Holds a small motor upright on three posts in a vibrating toy. Datum: the motor's axis, at the posts' shoulders (mm).

- Posts at (-18.5, 0), (-43.1, 0), (-18.5, -24.6). Their pins are 6.3 thick, 6.57 at the root, and must stick out above z 10.5 for a part that locks them.
- Motor: 20.1 round with flats at y ±7.55, 25 long, 17 g. Its front faces up at z 10.5, with a 0.9 edge radius and a 6.15 boss. It comes in from below.
- Two 1.1 leads run from above the motor to tags at (±3.6, 10.5, -12).
- A spinning wheel starts at z 26.
- Load: 1.15 N turning at 49 to 63 Hz, at z 42; 2.1 mN m at stall.
- Other 6.5 pins of the building system should fit as well.
- 20,000 a year, fitted by a child.

The motor must not creep in either direction while it shakes, and no screw should be needed. I mould the clamp in ABS, 10.5 mm high.

- **Motor:** a wall of about 2.5 mm follows the can and its flats, which take the torque. The top 2.5 mm of the seat is 0.08 mm tight, and a 0.5 mm ledge stops the can upward. A hook 5.5 mm wide rides down the can and clicks 1.6 mm under its rear end.
- **Posts:** an arm runs from the near post's lug to each of the other two. All sockets are tapered, so the pins' split ends spring against them.
- **Lugs:** three more sockets stand round the motor for other split pins. The one on the tags' side lets the leads down.
- **Moulding:** pockets between the sockets leave walls of about 1.7 mm, so that nothing sinks. The opening above the hook lets the mould form its catch without a slide.

The model, in CadQuery:

```python
"""Motor clamp. A ring round the motor with four socket lugs; from the -x lug two arms run on to the other masts, and a hook hangs under it."""

import math
import cadquery as cq

GRID = 11  # pitch of the building system, on which the posts stand
PIN_D = 6.5  # mast pins
PRESS = 0.08  # interference on the diameter of a fit that is pressed in the factory
HAND_PRESS = 0.03  # the same for a fit that the child pushes together; a shoulder and a barb locate each of these
TAPER = 0.8  # of the sockets, so that they draw
SEAT = 2.5  # the socket of a straight part is straight over this length and opens by the taper
LEAD_IN = 0.3
DRAFT = 0.5  # ribs, bosses and cores
WALL_DRAFT = 1
SHUT_OFF = 3  # draft of the windows over the barbs
MASTS = [(GRID, 4 * GRID), (-GRID, 3 * GRID), (2 * GRID, 2 * GRID)]
MOTOR_D = 20.1
MOTOR_FLATS = 15.1
MOTOR_L = 25
CLAMP_H = 10.5
CLAMP_WALL = 2.2
LUG_R, LUG_AT, CLAMP_BLEND = 4.8, 18.5, 1
CLAMP_LIP = 0.5  # a ledge over the can's rounded edge stops the motor upward
HOOK_W, HOOK_T, HOOK_REACH, HOOK_PLAY, HOOK_NOSE = 5.5, 1.7, 1.6, 0.1, 3.5  # an arm snaps under the motor's end cap and carries it
POCKET_WALL, POCKET_R = 1.7, 0.6
MAST_SPAN = math.dist(*MASTS[:2])
MAST_PLACES = [(0, 0), (-MAST_SPAN, 0), (0, -MAST_SPAN)]  # from the first mast, with x along the clamp
PIN_ROOT_R = 0.5


def lean(height, degrees):
    return height * math.tan(math.radians(degrees))


def lofted(*sections):
    """A solid with straight walls through (z, sketch) sections."""
    placed = [sketch.moved(cq.Location((0, 0, z))) for z, sketch in sections]
    return cq.Workplane("XY").placeSketch(*placed).loft(ruled=True)


def stack(*rows):
    """A solid through rectangles (z, x0, x1, y0, y1)."""
    return lofted(*[
        (z, cq.Sketch().push([((x0 + x1) / 2, (y0 + y1) / 2)]).rect(abs(x1 - x0), abs(y1 - y0)).reset())
        for z, x0, x1, y0, y1 in rows
    ])


def pin_radius(along):
    """The kit's pin size, which the sockets follow: straight at the root, and tapered from there on."""
    return PIN_D / 2 - lean(max(along - SEAT, 0), TAPER)


def pin_socket():
    """The push-fit bore for a mast's pin, from z = 0 up, as long as the clamp is high."""
    wall = [(pin_radius(z) - HAND_PRESS / 2, z) for z in (PIN_ROOT_R, SEAT, CLAMP_H)]
    outline = [(0, 0), (wall[0][0] + PIN_ROOT_R, 0), *wall, (0, CLAMP_H)]
    return cq.Workplane("XZ").polyline(outline).close().revolve(360, (0, 0), (0, 1))


def can_outline(grow=0):
    """The type 130 can: round, with two flats."""
    return (
        cq.Sketch()
        .circle(MOTOR_D / 2 + grow)
        .rect(2 * MOTOR_D, MOTOR_FLATS + 2 * grow, mode="i")
        .clean()
    )


HOOK_X, HOOK_Z = -MOTOR_D / 2 - HOOK_PLAY, CLAMP_H - MOTOR_L  # the hook's inner corner, from the clamp's underside


def hook_half(z):
    return HOOK_W / 2 + lean(z - HOOK_Z, SHUT_OFF)


def hook_back(z):
    return HOOK_X - HOOK_T - lean(z - HOOK_Z, WALL_DRAFT)


def hook_window():
    """The room over the hook, up through the clamp."""
    return stack(*[
        (z, HOOK_X - lean(z - HOOK_Z, DRAFT), HOOK_X + 2 * HOOK_REACH + lean(z - HOOK_Z, SHUT_OFF), -hook_half(z), hook_half(z))
        for z in (HOOK_Z, CLAMP_H + 1)
    ])


masts = [(x - LUG_AT, y) for x, y in MAST_PLACES]
tail = masts[1][0]
grip, seat = -PRESS / 2, CLAMP_H - CLAMP_LIP - SEAT
mouth = grip + lean(seat - LEAD_IN, TAPER)


def clamp_outline(inset):
    """The ring with its lugs and arms, the inner corners blended."""
    width = 2 * (LUG_R - inset)
    return (
        can_outline(CLAMP_WALL + LEAD_IN - inset)
        .push([((LUG_AT + tail) / 2, 0)])
        .rect(LUG_AT - tail, width)
        .reset()
        .rect(width, 2 * LUG_AT)
        .push([(-LUG_AT, -MAST_SPAN / 2)])
        .rect(width, MAST_SPAN)
        .push([(LUG_AT, 0), (0, LUG_AT), (0, -LUG_AT), masts[1], masts[2]])
        .circle(LUG_R - inset)
        .reset()
        .clean()
        .vertices()
        .filter(
            lambda v: LUG_R - 1 < min(abs(v.X), abs(v.Y))
            and abs(v.Y) < LUG_AT - 1
            and tail + 1 < v.X < LUG_AT - 1
        )
        .fillet(CLAMP_BLEND + inset)
        .reset()
    )


clamp = lofted(*[(z, clamp_outline(lean(z, DRAFT))) for z in (0, CLAMP_H)])

bore = ((0, mouth + LEAD_IN), (LEAD_IN, mouth), (seat, grip), (seat + SEAT, grip), (CLAMP_H, grip - CLAMP_LIP))
clamp = clamp.cut(lofted(*[(z, can_outline(grow)) for z, grow in bore]))

barb = HOOK_REACH - MOTOR_D / 2
rows = ((HOOK_Z - HOOK_NOSE, HOOK_X), (HOOK_Z - 2 * LEAD_IN, barb), (2 * LEAD_IN, barb))
clamp = clamp.union(stack(*[(z, hook_back(z), face, -hook_half(z), hook_half(z)) for z, face in rows]))
clamp = clamp.cut(hook_window())

for x, y in [(LUG_AT, 0), (0, LUG_AT), (0, -LUG_AT), *masts]:
    clamp = clamp.cut(pin_socket().translate((x, y, 0)))

eye = PIN_D / 2 + POCKET_WALL
pockets = [((0, 0), 0, MOTOR_D / 2 + POCKET_WALL, LUG_AT - eye), ((0, 0), 180, -hook_back(0), LUG_AT - eye + LEAD_IN)]  # they keep the walls even
pockets += [((0, 0), turn, MOTOR_FLATS / 2 + POCKET_WALL, LUG_AT - eye) for turn in (90, 270)]
pockets += [(masts[0], turn, eye, MAST_SPAN - eye) for turn in (180, 270)]
for centre, turn, start, end in pockets:
    sections = []
    for z in (0, CLAMP_H):
        inset = lean(z, DRAFT)
        outline = (
            cq.Sketch()
            .push([((start + end) / 2, 0)])
            .rect(end - start - 2 * inset, 2 * (LUG_R - POCKET_WALL - inset))
            .reset()
            .vertices()
            .fillet(POCKET_R - inset)
            .reset()
        )
        sections.append((z, outline))
    pocket = lofted(*sections).rotate((0, 0, 0), (0, 0, 1), turn).translate((*centre, 0))
    clamp = clamp.cut(pocket)

result = clamp
```
